A hand-guided lifting arm hangs from overhead steel and turns about a vertical spindle; this part is the fixed housing round that spindle. Measured down from the mounting face, it joins a 19.05 mm plate with a 160.4 mm hole at the top, and its lower face lies at 181 mm. Two 32016 X tapered roller bearings (80 × 125 × 29) sit in it with their large ends outward, the outer cone faces 170 mm apart and the lower one 5 mm above the lower face. A brake disc and a seal cover fasten to the lower face with six M8 screws on a 146 mm circle, and the cover's 124.75 mm spigot enters by 3 mm. The housing carries 3.7 kNm of tilt, 3 kN of weight and 1,370 Nm when the arm hits its stop. It works indoors, and 150 are needed a year.

Tilt governs, and the housing must weld to the plate, so it is turned from thick S355 tube. The outside is 165 mm. It steps to 160 mm for the top 16 mm, which locates it in the plate's hole and leaves a shoulder underneath to set the depth.

Both seats are 124.92 mm, 0.08 mm under the bearing cups. Each cup rests on a 7 mm thick shoulder that faces outward, so the bearings load the shoulders and not the press fit. Between the shoulders the bore opens to 140 mm to save weight. The remaining 12.5 mm wall sees 3.7 kNm / 212,000 mm³ = 17 MPa.

The lower wall is 20 mm thick, enough for six M8 threads 18 mm deep. Welding distorts the upper end, so that seat is finished after the plate is on.

The part in build123d (millimetres):

```python
"""Slew housing; z = 0 is its lower face, and z runs up to the mounting face at 181."""

from build123d import *

T19 = 19.05
G18, G14, G38, G12 = 9.73, 13.16, 16.66, 20.96
PITCH = {4: 0.7, 5: 0.8, 6: 1, 8: 1.25, 10: 1.5, 12: 1.75, 14: 2, 16: 1.5, G18: 0.907, G14: 1.337, G38: 1.337, G12: 1.814}
CORE = {4: 3.3, 5: 4.2, 6: 5, 8: 6.8, 10: 8.5, 12: 10.2, 14: 12, 16: 14.5, G18: 8.8, G14: 11.8, G38: 15.5, G12: 19.05}
SLEW_SEAT_D = 125 - 0.08
HOUSING_D, HOUSING_NECK, HOUSING_BORE, HOUSING_DROP, HOUSING_L = 165, 160, 114.3, 181, 178
LOWER_SEAT, UPPER_SEAT, HOUSING_RELIEF_D, SEAT_SHOULDER = 34, 32, 140, 7  # the housing is hollowed between its shoulders
COVER_PCD = 146
COVER_SCREWS = 6
DOWN = (Align.CENTER, Align.CENTER, Align.MAX)


def on_face(at, normal):
    return Location(Plane(at, z_dir=normal))


def corners(profile):
    """Radius and height of each corner of a turned profile, given as (diameter, z) or (diameter, z, chamfer)."""
    plain, out = [Vector(p[0] / 2, p[1]) for p in profile], []
    for k, p in enumerate(profile):
        sides = (plain[k - 1], plain[(k + 1) % len(plain)]) if len(p) > 2 else ()
        out += [plain[k] + (q - plain[k]).normalized() * p[2] for q in sides] or [plain[k]]
    return [(p.X, p.Y) for p in out]


def half_section(profile):
    with BuildSketch(Plane.XZ) as sketch:
        Polygon(*corners(profile), align=None)
    return sketch.sketch


def groove(d, floor, z, width):
    """Corners of a groove about z in the diameter d, going up."""
    return [(d, z - width / 2), (floor, z - width / 2), (floor, z + width / 2), (d, z + width / 2)]


def relief(bore, d, top, bottom):
    """Corners of a housing's bore between two bearings, going down: a shoulder, the hollow, and a shoulder."""
    return [(bore, top), *groove(bore, d, (top + bottom) / 2, top - bottom - 2 * SEAT_SHOULDER)[::-1], (bore, bottom)]


def bored(d, depth):
    Cylinder(d / 2, depth, align=DOWN, mode=Mode.SUBTRACT)


def tapped(d, depth):
    """A blind thread, with three pitches of drilled hole under it."""
    bored(d, depth)
    bored(CORE[d], depth + 3 * PITCH[d])


SLEW_HOUSING = [
    (SLEW_SEAT_D, 0, 1), (HOUSING_D, 0, 1), (HOUSING_D, HOUSING_DROP - T19), (HOUSING_NECK, HOUSING_DROP - T19), (HOUSING_NECK, HOUSING_L, 1),
    (SLEW_SEAT_D, HOUSING_L, 1), (SLEW_SEAT_D, HOUSING_L - UPPER_SEAT), *relief(HOUSING_BORE, HOUSING_RELIEF_D, HOUSING_L - UPPER_SEAT, LOWER_SEAT), (SLEW_SEAT_D, LOWER_SEAT)]

with BuildPart() as p:
    revolve(half_section(SLEW_HOUSING), Axis.Z)
    with Locations(on_face((0, 0, 0), (0, 0, -1))), PolarLocations(COVER_PCD / 2, COVER_SCREWS):
        tapped(8, 18)

result = p.part
```
